The foam canopy of our model airplane is held at its rear by a spring catch in the fuselage. Please design the piece on the canopy that snaps into it.

Datum is the underside of the catch, at its centre. Two spring jaws, 9 mm long fore and aft, have lips 2.4 mm apart. The lips are narrowest from 13.6 to 14.8 mm up, and their undersides slope back at 45° to a room 4.4 mm wide, free down to 2.4 mm. Each jaw gives about 4.5 N per mm at its lip.

The canopy's foam above lies from 24 to 38 mm up over the datum, and from 20 to 35 mm up at 19 mm ahead of it. Behind the datum it thins quickly. The canopy must hold against 5 N and come off by hand below 20 N, hundreds of times, outdoors. We need 20,000 a year.

The piece has to slide past springs many times and hold in weak foam, so it is one flat nylon moulding with a snap at the bottom and a broad tang on top.

The blade is 2.2 mm thick and passes between the lips with 0.1 mm a side. Its bead is 3.6 mm across, so it hooks 0.6 mm under each lip. The bead's back is at 45°. Each jaw pushes with 0.6 × 4.5 = 2.7 N, and with friction of 0.25 the pull is 2 × 2.7 × 1.67 = 9 N, inside the 5 to 20 N asked for. Below the bead the blade narrows to 1.2 mm, which finds the gap when the canopy is put on by feel.

The tang reaches 19 mm ahead into the foam and stops at 34 mm, under the skin. Three 3 mm holes let the glue key through. The mould parts in the plane of the blade and needs no slides.

The part in OpenSCAD (millimetres):

```openscad
// Canopy peg. A blade with a bead and a keyed tang, in the catch's frame: Y up, Z along the fuselage.

$fn = 96;
eps = 0.01;

GLUE = 0.1;
CATCH_BARB = 0.6;

// the canopy's peg, in heights above the catch's foot
PEG_W = 8.6;
PEG_T = 2.2;
PEG_GRIP = 14;
PEG_TOP = 34;

// its tang in the canopy: reach ahead, lower edge, upper edge in front; holes that key the glue
PEG_TANG = [19, 21, 30];
PEG_KEYS = [[-14, 25.7], [-7.5, 26.5], [-1, 28.5]];
PEG_KEY_D = 3;

t = PEG_T / 2;
y = PEG_GRIP;
bead = CATCH_BARB + GLUE;

// The peg's flat part, aft and up from the catch's foot.
module peg_tang() {
    reach = PEG_TANG[0];
    low = PEG_TANG[1];
    high = PEG_TANG[2];
    w = PEG_W / 2;
    polygon([
        [w, PEG_GRIP - eps], [w, PEG_TOP], [-w, PEG_TOP],
        [-reach, high], [-reach, low], [-w, low], [-w, PEG_GRIP - eps]
    ]);
}

module blade() {
    half = [[t, y], [t, y - 0.4], [t + bead, y - 0.4 - bead], [t + bead, y - 1.8], [0.6, y - 5]];
    linear_extrude(PEG_W, center = true)
        polygon(concat(half, [for (i = [len(half) - 1 : -1 : 0]) [-half[i][0], half[i][1]]]));
}

module tang() {
    rotate([0, -90, 0])
        linear_extrude(PEG_T, center = true)
            difference() {
                peg_tang();
                for (at = PEG_KEYS)
                    translate(at) circle(d = PEG_KEY_D);
            }
}

union() {
    blade();
    tang();
}
```
